This column carries a furnace lid on an arm. A ram lifts it 320 mm; then it is turned 100 degrees anticlockwise by hand.

Heights are from the top of the thrust bearing beneath it (60 mm across, 13 high), lid clamped. Angles are anticlockwise from the lid.

- Bronze bushes, bore 90 mm: collars centred at 468 and 981 mm.
- Arm: from 1116 to 1426 mm.
- Fixed tongue at 55 degrees, 422 to 434 mm high, 19.8 wide, reaching in to radius 36.5. It may allow turning only in the last 12 mm of lift, and must enter from below.
- Switch rollers at 90 degrees: the one at 348 mm is pushed in within 2 mm of lift, the one at 306 released near the top.
- Ram head: 19 mm below the datum. The column can sink 3 mm further.
- Fixed guard, hung from the tongue's ring: radius 47 to 49 mm, from -63 to 73 degrees, 82 to 422 mm high.

The overhang bends it with about 2 kN·m. Fingers can reach it. 30 a year.

One bar does three jobs here: it carries the lid, steers it and works the switches.

It is S355, 1437 mm long, turned, milled and ground to 89.75 mm where it runs in the bushes. At the upper collar the stress is 2,000,000 / 71,000 = 28 MPa. The grooves end below that collar even with the lid up, so the full section bears it.

The tongue runs in a Z-shaped groove, 20 mm wide and 10 deep. Its long upright part stops the lid turning. The cross part is 26 mm high: 12 for the tongue, 12 for the swing band and 2 spare. A third part runs out at the foot to let the tongue in. The long groove's upper end slopes out over 30 mm, which pushes a finger out as the column sinks. As it rises, the cross part would shear a finger against the tongue's ring, so the guard covers it all the way up.

A pocket 11 mm deep in the foot takes the top of the bearing, with 0.5 mm of play all round, as the bushes centre the column. The foot's tapered edge releases the lower roller, and a ramped pocket works the upper one.

The foot comes down to 8 mm above the ram's head, 5 at the lowest, and would crush a finger there. So the ram's designer is asked for a fixed screen round this space: a tube of 2 mm steel, 102 mm inside, in two halves that part at the rollers and are held by hose clips. It grips the ram's head by 20 mm and stands 437 mm above it, which leaves 4 mm under the tongue's ring. Its only openings are one for each roller, 12 mm wide and 22 high, and the switches' bodies keep fingers out of these. The screen clears the guard by 2 mm and the column by 6, so the column stays as it is. The lift mustn't run without it.

The model, in build123d:

```python
"""Column. z = 0 is its foot, 11 below the brief's datum, and +x points to the lid.

COLUMN_Z, COLUMN_HEAD_Z and the neighbours' heights are above the floor, where the datum lies at 674.
"""

from build123d import *

COLUMN_D = 90
COLUMN_Z = 663
COLLAR_LOW_Z = 1142
LIFT, SWING = 320, 100
TAKE_UP = 3  # the column can sink so much below its place with the lid clamped
SWING_BAND = 12  # the lid can swing in this last part of its lift; the lid up switch stops the pump in the middle of it
COLUMN_PLAY = 0.25  # the bushes close as they are pressed in
COLUMN_RAMP, COLUMN_HEAD_Z = (5, 9), 1785
EYE_H = 67
EYE_PLAY = 0.5
STOP_RING_T = 12
STOP_EYE_Z = COLLAR_LOW_Z + EYE_H / 2
STOP_RING_Z = STOP_EYE_Z - EYE_H - EYE_PLAY - STOP_RING_T
GUIDE_AZ, GROOVE_W, GROOVE_R, GROOVE_SPARE, GROOVE_RELIEF = 55, 20, 35, 2, 8
GROOVE_RUN_OUT = 30  # the groove's upper end slopes, and pushes a finger out as the column sinks
GROOVE_TOP = STOP_RING_Z + STOP_RING_T + TAKE_UP + GROOVE_SPARE - COLUMN_Z
CROSS_GROOVE = (STOP_RING_Z - LIFT - GROOVE_SPARE - COLUMN_Z, STOP_RING_Z + STOP_RING_T - LIFT + SWING_BAND - COLUMN_Z)
GROOVE_SECTION = [(COLUMN_D / 2, CROSS_GROOVE[0]), (GROOVE_R, CROSS_GROOVE[0]), (GROOVE_R, GROOVE_TOP), (COLUMN_D / 2, GROOVE_TOP + GROOVE_RUN_OUT)]
GROOVE_CORNERS = [(GUIDE_AZ, GROOVE_W / 2, CROSS_GROOVE[0]), (GUIDE_AZ - SWING, -GROOVE_W / 2, CROSS_GROOVE[1])]  # azimuth, side, z
RAM_TOP = 655
THRUST_Z = RAM_TOP + TAKE_UP + 3  # bearing 51108
SWITCH_Z = (COLUMN_Z + LIFT + 39, COLUMN_Z + LIFT - 3)  # lid down and lid up
POCKET_W, POCKET_H, POCKET_Z, COLUMN_R = 14, 30, SWITCH_Z[0] - COLUMN_Z - 6.6, (COLUMN_D - COLUMN_PLAY) / 2
POCKET_SECTION = [(COLUMN_R - deep * COLUMN_RAMP[0], POCKET_Z + end + way * deep * COLUMN_RAMP[1]) for end, way in ((0, 1), (POCKET_H, -1)) for deep in (-way, way)]
ARM_TOP = 2100
THRUST_BALL_BEARING_OD = 60  # outside diameter of the housing washer
THRUST_BALL_BEARING_H = 13  # height
ON_FLOOR = (Align.CENTER, Align.CENTER, Align.MIN)
CUT = Mode.SUBTRACT


def point(az, r, side=0, z=0):
    return Vector(r, side, z).rotate(Axis.Z, az)


THRUST_POCKET = (THRUST_BALL_BEARING_OD / 2 + 0.5, THRUST_Z + THRUST_BALL_BEARING_H - COLUMN_Z)


def peg(d, start, way, length, mode=Mode.ADD):
    with Locations(Plane(origin=start, z_dir=way)):
        Cylinder(d / 2, length, align=ON_FLOOR, mode=mode)


def blind(d, starts, way, depth):
    """Drilled holes that end in the drill's point."""
    for start in starts:
        peg(d, start, way, depth, CUT)
        with Locations(Plane(origin=Vector(start) + Vector(way) * depth, z_dir=way)):
            Cone(d / 2, 0, 0.3 * d, align=ON_FLOOR, mode=CUT)


def slab(outline, t, plane=Plane.XZ, mode=Mode.ADD):
    """A plate of that outline, half of it on either side of the plane."""
    with BuildSketch(plane) as face:
        Polygon(*outline, align=None)
    extrude(face.sketch, t / 2, both=True, mode=mode)


def turn(profile, arc=360, mode=Mode.ADD):
    """Revolves (r, z) corners about z; less than a full turn lies evenly about +x."""
    with BuildSketch(Plane.XZ.rotated((0, 0, -arc / 2 if arc < 360 else 0))) as section:
        Polygon(*profile, align=None)
    revolve(section.sketch, Axis.Z, arc, mode=mode)


def oblong(r0, r1, h):
    return [(r0, 0), (r1, 0), (r1, h), (r0, h)]


r, h, (low, high) = COLUMN_R, ARM_TOP - COLUMN_Z, CROSS_GROOVE
(pocket, seat), head = THRUST_POCKET, COLUMN_HEAD_Z - COLUMN_Z
with BuildPart() as column:
    turn([(0, seat), (pocket, seat), (pocket, 0), (r - COLUMN_RAMP[0], 0), (r, COLUMN_RAMP[1]),
          (r, head), (COLUMN_D / 2, head), (COLUMN_D / 2, h), (0, h)])  # the ramp works the lid up switch
    slab(GROOVE_SECTION, GROOVE_W, Plane.XZ.rotated((0, 0, GUIDE_AZ)), CUT)  # keeps the lid over the furnace as it rises
    with BuildSketch(Plane.XZ.rotated((0, 0, GUIDE_AZ - SWING))):
        with Locations((GROOVE_R + 0.5, low)):
            Rectangle(GROOVE_W, high - low, align=Align.MIN)
    revolve(axis=Axis.Z, revolution_arc=SWING, mode=CUT)  # lets it swing once it is up
    slab(oblong(GROOVE_R, COLUMN_D / 2, high), GROOVE_W, Plane.XZ.rotated((0, 0, GUIDE_AZ - SWING)), CUT)  # lets the tongue in
    for az, side, z in GROOVE_CORNERS:
        blind(GROOVE_RELIEF, [point(az, COLUMN_D / 2, side, z)], point(az, -1), COLUMN_D / 2 - GROOVE_R + 1)
    slab(POCKET_SECTION, POCKET_W, Plane.YZ, CUT)

result = column.part
```
